A toy car sees walls with an infrared emitter and a receiver side by side behind a dark window. Light that leaks from one to the other inside the car would look like a wall. This part prevents that.
- Both devices are 3 mm round types on an upright board, 5.4 mm apart, 2.6 mm above its lower edge. Each has a 3.8 mm base flange 1 mm thick, and its tip is 5.2 mm from the board.
- The dark window's inner face curves round them, about 7.5 mm from the board straight ahead of the devices. In side view it has a radius of 20.9 mm about a line 4 mm below the board's lower edge.
- The part is put in from the front, through an opening 11 mm wide and 6.4 mm high, before the dark window goes on. The opening starts 0.2 mm below the board's lower edge.
- It must stay on in falls of 850 mm without straining the devices' leads.
- One per car, 200,000 a year.

Light has to be blocked all the way from the board to the window, so two sleeves in one block cover nearly the whole distance. I press it in black silicone, which is opaque and soft enough not to load the leads.

The holes are 2.7 mm on 3 mm devices, so the block grips them and needs no other fixing. At the back each hole opens to 3.9 mm to take the base flange, and the block stops 0.1 mm short of the board.

The outside is 10.5 x 5.1 mm with round ends, which passes the opening with 0.25 mm on each side. That leaves 1.2 mm of rubber round each device and 2.7 mm between them, where it matters most.

The front is curved to follow the window, 0.1 mm behind it. A flat front would leave a gap at the bottom or press at the top. The flat back makes a simple parting for the mould.

CAD program (build123d, mm):

```python
"""Sensor baffle. Black sleeves that reach from the board to the visor, the dark window, so that the receiver sees only what comes back from outside.

x runs across, y up from the board's lower edge, and z forward from the board's back: the face that carries the devices is at z = 1.
The capsule is the car's body, drawn in the car's own axes; SENSOR is the board's place in them."""

import functools
import math
from build123d import *

DRAFT = 0.6  # degrees, where a call gives no angle; all calls for this part give 0
PLAY = 0.1  # between mouldings that sit in each other
BODY_R = 22
BODY_Z = 23  # height of the capsule's middle
NOSE_Y, REAR_Y = -33.5, -3.5  # centres of its two ends
SIDE_X = 20.5
SIDE_R = 13  # radius of the flat sides
CROWN_R = (SIDE_X**2 + (BODY_R - SIDE_R) ** 2) / (2 * (BODY_R - SIDE_R))  # arc from side to side
BELLY_Z = 2.5  # flat underside
VISOR_T = 1.1
FRONT_PILLARS, FRONT_PILLAR_Z = [(9.8, -45.2), (-9.8, -45.2)], 27
BOARD_T = 1
EYE_X = 2.7
EYE_Z = 2.6
ON_FLOOR = (Align.CENTER, Align.CENTER, Align.MIN)


def post(d, z0, z1, spots=((0, 0),), angle=DRAFT):
    """Round posts or holes along z: d across at z0, and wider toward z1 by the draft."""
    wide = d + 2 * abs(z1 - z0) * math.tan(math.radians(angle))
    low, high = (d, wide) if z1 > z0 else (wide, d)
    with BuildPart() as posts:
        with Locations(*[(x, y, min(z0, z1)) for x, y in spots]):
            if angle:
                Cone(low / 2, high / 2, abs(z1 - z0), align=ON_FLOOR)
            else:
                Cylinder(d / 2, abs(z1 - z0), align=ON_FLOOR)
    return posts.part


def drafted(sketch, z0, z1, angle=DRAFT):
    """The sketch at z0, drawn toward z1 and narrowing by the draft."""
    start = Plane((0, 0, z0), z_dir=(0, 0, z1 - z0))
    with BuildPart() as solid:
        extrude(Pos(0, 0, z0) * sketch, abs(z1 - z0), start.z_dir)
        if angle:
            draft([f for f in solid.faces() if abs(f.normal_at().Z) < 0.5], start, angle)
    return solid.part


def stadium(length, width, at=(0, 0), rotation=0):
    with BuildSketch() as outline:
        with Locations(at):
            SlotOverall(length, width, rotation=rotation)
    return outline.sketch


def crown(x, inset=0):
    """Radius of the body's ends at x, inset under the skin."""
    return math.sqrt((CROWN_R - inset) ** 2 - x * x) - CROWN_R + BODY_R


def round_body(profile, nose_only=False):
    """A profile (x across, y out from the middle) taken once round the body's side view."""
    with BuildPart() as swept:
        nose = Plane((0, NOSE_Y, BODY_Z), (1, 0, 0), (0, -1, 0))
        revolve(nose * profile, Axis(nose.origin, (1, 0, 0)), 180)
        if not nose_only:
            rear = Plane((0, REAR_Y, BODY_Z), (1, 0, 0), (0, -1, 0))
            revolve(rear * profile, Axis(rear.origin, (-1, 0, 0)), 180)
            extrude(nose * profile, REAR_Y - NOSE_Y, (0, 1, 0))
            extrude(nose.rotated((180, 0, 0)) * profile, REAR_Y - NOSE_Y, (0, 1, 0))
    return swept.part


@functools.cache
def capsule(inset=0):
    half = SIDE_X - inset / 2
    with BuildSketch() as profile:
        with BuildLine():
            ThreePointArc((half, crown(half, inset)), (0, crown(0, inset)), (-half, crown(half, inset)))
            Polyline((-half, crown(half, inset)), (-half, 0), (half, 0), (half, crown(half, inset)))
        make_face()
    with BuildPart() as body:
        add(round_body(profile.sketch))
        split(bisect_by=Plane.XY.offset(BELLY_Z + inset))
    return body.part


SENSOR_Y = FRONT_PILLARS[0][1]
SENSOR = Plane((0, SENSOR_Y + BOARD_T / 2, FRONT_PILLAR_Z), (1, 0, 0), (0, -1, 0))
EYES = [(EYE_X, EYE_Z), (-EYE_X, EYE_Z)]

with BuildPart() as baffle:
    add(drafted(stadium(2 * EYE_X + 5.1, 5.1, (0, EYE_Z)), BOARD_T + PLAY, 10, 0))
    add(post(2.7, BOARD_T, 10, EYES, 0), mode=Mode.SUBTRACT)
    add(post(3.9, BOARD_T, BOARD_T + 1, EYES, 0), mode=Mode.SUBTRACT)
    add(SENSOR.location.inverse() * capsule(VISOR_T + PLAY), mode=Mode.INTERSECT)

result = baffle.part
```
